In a painting robot's hollow wrist, hoses turn a corner between two bevel gears. A fixed guide should keep them off the teeth, and the gears' grease off them.

- The two gear axes cross, and the passage turns by 70 degrees there. Take the crossing as datum.
- Each gear's bore is 72 mm across and begins 24 mm from the crossing.
- A bronze collar sits on each leg and runs in the gear. Its socket is 67.4 mm across, from 27 to 31 mm, and is joined for good.
- Hose bundle: 55 mm, twisting as the wrist turns. No edges inside.
- Load: only the hoses' rubbing.
- Grease outside; perhaps a trace of thinner inside.
- Two in each robot, 800 a year.

A tightly curved tube would need curved cores in a mould, and 800 a year with hardly any load do not pay for that. I print it in PA12 powder and seal the pores with a coat, so that grease and thinner don't soak in.

The outside is 68 mm across, which leaves 2 mm all round in each leg's own gear. The tightest gap is on the inside of the bend, where each leg passes the inner ends of the other gear's teeth with 0.9 mm to spare. The wall is 2 mm, so the hoses get 64 mm. The centreline bends at 36 mm radius, about as wide as the short legs allow: the curve ends 25 mm from the crossing, and the collars start at 27. Its inner side keeps a 4 mm radius, so there is no sharp corner, though it is the tightest spot for the hoses.

Each leg ends in a spigot 67 mm across that reaches to 31 mm. It enters the collar's socket with 0.2 mm all round for adhesive. On two crossing axes, the bonded collars keep the bend from turning or shifting.

The part in build123d (millimetres):

```python
"""Liner bend. Keeps hoses and fingers off the bevel teeth, and the grease on them. A collar is bonded on each leg with epoxy, in a jig; on their two crossing axes it can neither turn nor shift"""

import math
from types import SimpleNamespace
from build123d import *

WRIST_ANGLE = 70  # by which the passage turns at the crossing
BODY_BEND = 82
INNER_BEVEL = SimpleNamespace(teeth=35, bore=36, toe=24, web=29, body=43)
LINER_R = 34
LINER_BORE = 32
LINER_SPIGOT = 33.5
LINER_END = 31
LINER_SOCKET = 4
LINER_LEG = 35.5
TO_NEXT = Rot(0, 180 - WRIST_ANGLE, 0) * Rot(0, 0, 180)  # from one bevel gear's axis to its mate's; they mesh at +x of each


def up(z):
    return Plane.XY.offset(z)


def outline(corners):
    """A polygon of corners (x, y) or (x, y, radius)."""
    with BuildSketch() as sketch:
        with BuildLine():
            Polyline(*[c[:2] for c in corners], close=True)
        make_face()
        for c in corners:
            if len(c) > 2:
                fillet(sketch.vertices().sort_by_distance((*c[:2], 0))[0], c[2])
    return sketch.sketch


def broken(profile):
    """A turned profile of (r, z) or (r, z, chamfer), with its chamfers as points."""
    points = []
    for a, b, c in zip(profile[-1:] + profile[:-1], profile, profile[1:] + profile[:1]):
        points += [tuple(Vector(b[:2]) + (Vector(n[:2]) - Vector(b[:2])).normalized() * b[2])[:2] for n in (a, c)] if len(b) > 2 else [b]
    return points


def half_section(profile):
    return Plane.XZ * outline(broken(profile))


def band(r0, r1, z0, z1):
    return [(r0, z0), (r1, z0), (r1, z1), (r0, z1)]


def axis_of(place):
    return Axis(place.position, Plane(place).z_dir)


def pipe_bend(r, back, front, radius=BODY_BEND):
    """A round section swept from one wrist axis to the next."""
    tangent = radius * math.tan(math.radians(WRIST_ANGLE / 2))
    with BuildPart() as bend:
        with BuildSketch(up(tangent)) as round_end:
            Circle(r)
        revolve(axis=Axis((radius, 0, tangent), (0, -1, 0)), revolution_arc=WRIST_ANGLE)
        extrude(round_end.sketch, back - tangent)
        extrude(TO_NEXT * round_end.sketch, front - tangent)
    return bend.part


COLLAR_FRONT = LINER_END - LINER_SOCKET

with BuildPart() as liner:
    add(pipe_bend(LINER_R, COLLAR_FRONT - 0.5, COLLAR_FRONT - 0.5, INNER_BEVEL.bore))
    for place in (Pos(0, 0, 0), TO_NEXT):
        revolve(place * half_section(band(0, LINER_SPIGOT, COLLAR_FRONT - 1, LINER_END)), axis_of(place))
    add(pipe_bend(LINER_BORE, LINER_LEG, LINER_LEG, INNER_BEVEL.bore), mode=Mode.SUBTRACT)

result = liner.part
```
